This wheel must drive a pinion that sits well above its own teeth, because a fixed plastic hood fills the space between. Datum: underside of its teeth, z up.

- Driven at 8.25 mm centres by a 12-tooth pinion, module 0.3, shift +0.5, with teeth from z = -0.5 to 1.4. Ratio 43:12; it carries 0.24 N·m at stall.
- The hood is 6.9 mm across at z = 0 and ends at z = 1.2. A 4.6 boss goes on to z = 3.15.
- It fixes to a steel pinion on the same axis: lower end at z = 3.2, with a toothed spigot 2.0 long and 4.2 diameter (10 teeth, module 0.4, shift +0.4).
- Another pinion, 5.5 across, turns 8.25 away from z = 1.95 up, and a wheel passes overhead at z = 6.4. Below, a gear turns at z = -0.5.

Expect 1,130 rpm in grease, and 10,000 pieces a year.

The hood makes it a hat: teeth on the brim, a tube over the hood and a thick web on top for the pinion.

The tube is 7.6 inside, 0.35 clear of the hood all round, and 9.4 outside. That leaves a 0.9 wall and about 0.8 to the neighbouring pinion. Total height is 5.2, well under the wheel overhead. The web is 2 mm, the full length of the spigot.

The brim has 43 teeth of module 0.3 with a shift of -0.5, which balances the pinion's +0.5 and keeps the centres at 8.25. The face is 1.4. Teeth are thinned by 0.045 so that they run free if the centres vary.

The tooth force is only about 0.24 / 0.00645 = 37 N. 42CrMo4 as delivered is strong enough, and a thin tube that isn't hardened can't distort. It is turned and hobbed, and the web is broached to the pinion's tooth form, 0.02 tight on the tips.

The part in CadQuery (millimetres):

```python
"""Second wheel. Hat-shaped, to pass over the deck's hood."""

import math
import cadquery as cq

PRESS = 0.02
PRESSURE_ANGLE, BACKLASH = 20, 0.015
FAST_BACKLASH = 0.045
WHEEL_2 = (0.3, 43, -0.5, FAST_BACKLASH)  # module, teeth, shift, backlash
PINION_2 = (0.4, 10, 0.4)
FACE_2 = 1.4
HAT_D, HAT_BORE, HAT_H, HAT_WEB, HAT_CHAMFER = 9.4, 7.6, 5.2, 2, 0.4
SPIGOT_2 = (4.2, 3.5)  # d, pilot


def polar(r, angle):
    return (r * math.cos(math.radians(angle)), r * math.sin(math.radians(angle)))


def tip_d(module, teeth, shift):
    return module * (teeth + 2 + 2 * shift)


def gear_outline(module, teeth, shift, backlash=BACKLASH):
    """Involute teeth, the first one on +x."""
    alpha = math.radians(PRESSURE_ANGLE)
    pitch = module * teeth / 2
    base, root, tip = pitch * math.cos(alpha), pitch + module * (shift - 1.25), tip_d(module, teeth, shift) / 2
    thickness = module * (math.pi / 2 + 2 * shift * math.tan(alpha)) - backlash

    def flank(r, side, turn):
        roll = math.acos(min(base / r, 1))
        half = thickness / (2 * pitch) + math.tan(alpha) - alpha - math.tan(roll) + roll
        return polar(r, turn + side * math.degrees(half))

    middle = 0.6 * base + 0.4 * tip
    step = 360 / teeth
    outline = cq.Workplane("XY").moveTo(*flank(root, -1, 0))
    for i in range(teeth):
        turn = i * step
        outline = (
            outline.lineTo(*flank(base, -1, turn))
            .threePointArc(flank(middle, -1, turn), flank(tip, -1, turn))
            .threePointArc(polar(tip, turn), flank(tip, 1, turn))
            .threePointArc(flank(middle, 1, turn), flank(base, 1, turn))
            .lineTo(*flank(root, 1, turn))
            .threePointArc(polar(root, turn + step / 2), flank(root, -1, turn + step))
        )
    return outline.close()


def spigot_hole(pinion, spigot, height):
    """The broached hole of a wheel: its pinion's shortened teeth, tight on their tips."""
    d, pilot = spigot
    return (
        gear_outline(*pinion)
        .extrude(height)
        .intersect(cq.Workplane("XY").circle((d - PRESS) / 2).extrude(height))
        .union(cq.Workplane("XY").circle(pilot / 2).extrude(height))
    )


hat = (
    cq.Workplane("XY")
    .circle(HAT_D / 2)
    .extrude(HAT_H)
    .faces(">Z")
    .edges()
    .chamfer(HAT_CHAMFER)
    .union(gear_outline(*WHEEL_2).extrude(FACE_2))
    .cut(cq.Workplane("XY").circle(HAT_BORE / 2).extrude(HAT_H - HAT_WEB))
    .cut(spigot_hole(PINION_2, SPIGOT_2, HAT_H))
)

result = hat
```
